A rail that carries a heavy hose conduit runs up the side of a robot's lower arm. Two of these brackets hold it off the casting.

The datum is the midpoint between two M10 bosses, on their faces; the bosses stand one above the other, 115 mm apart. The rail's back lies 73 mm out from the faces. Its two M8 screws for each bracket are level with the datum, 106 and 156 mm toward the arm's rear.

Between arm and rail a cable loom climbs, about 35 mm thick. It needs the space from 55 to 145 mm rearward, out to 50 mm from the boss faces. The boss screws have to be reached with the bracket in place.

Reckon with 300 N outward at the rail's screws when the conduit whips. The bracket is exposed to spatter. Each robot takes two, so 3,000 a year.

The loom decides the shape. A strip leaves the bosses toward the front, folds outward and folds again, and runs back to the rail as a hook. Its rear leg lies 63 to 73 mm from the boss faces, so the loom passes beneath it.

The foot is 150 mm long and spans both bosses with 11 mm holes. The rest is only 36 mm wide, so a key reaches both M10 screws past it. Two M8 threads in the rear leg take the rail's screws without nuts.

The 300 N act 163 mm from the outward leg: 49 N m over 36 × 10² / 6 = 600 mm³ is 81 MPa. In 6 mm plate it would be 226 MPa, at the edge of S235's yield, so the plate is 10 mm. Laser and press brake make it with two equal bends of 12 mm radius. It is tumbled and powder coated.

CAD program (CadQuery, mm):

```python
"""Standoff. x runs toward the arm's front, y along the arm and z out from the boss faces; the datum between the bosses lies at x = 13."""

import cadquery as cq

CLEAR = {3: 3.4, 4: 4.5, 5: 5.5, 6: 6.6, 8: 9, 10: 11, 12: 13.5, 16: 17.5, 20: 22}

t = 10  # sheet thickness
r = 12  # inside bend radius
foot_length, foot_width = 26, 150
arm_width = 36
bend_x = foot_length + 2  # both bends are centred here
riser = 29  # straight stretch between the bends
arm_length = 200

outer = r + t
height = 2 * outer + riser

foot = (
    cq.Workplane("XY")
    .box(foot_length, foot_width, t, centered=(False, True, False))
    .faces(">Z")
    .workplane(origin=(0, 0, 0))
    .pushPoints([(13, -57.5), (13, 57.5)])
    .hole(CLEAR[10])
)

# The folded strip, drawn from the side
arm = (
    cq.Workplane("XZ")
    .lineTo(bend_x, 0)
    .tangentArcPoint((outer, outer))
    .line(0, riser)
    .tangentArcPoint((-outer, outer))
    .line(-arm_length, 0)
    .line(0, -t)
    .line(arm_length, 0)
    .tangentArcPoint((r, -r))
    .line(0, -riser)
    .tangentArcPoint((-r, -r))
    .lineTo(0, t)
    .close()
    .extrude(arm_width / 2, both=True)
    .faces(">Z")
    .workplane(origin=(0, 0, height))
    .pushPoints([(bend_x - 121, 0), (bend_x - 171, 0)])
    .hole(8)
)

result = foot.union(arm)
```
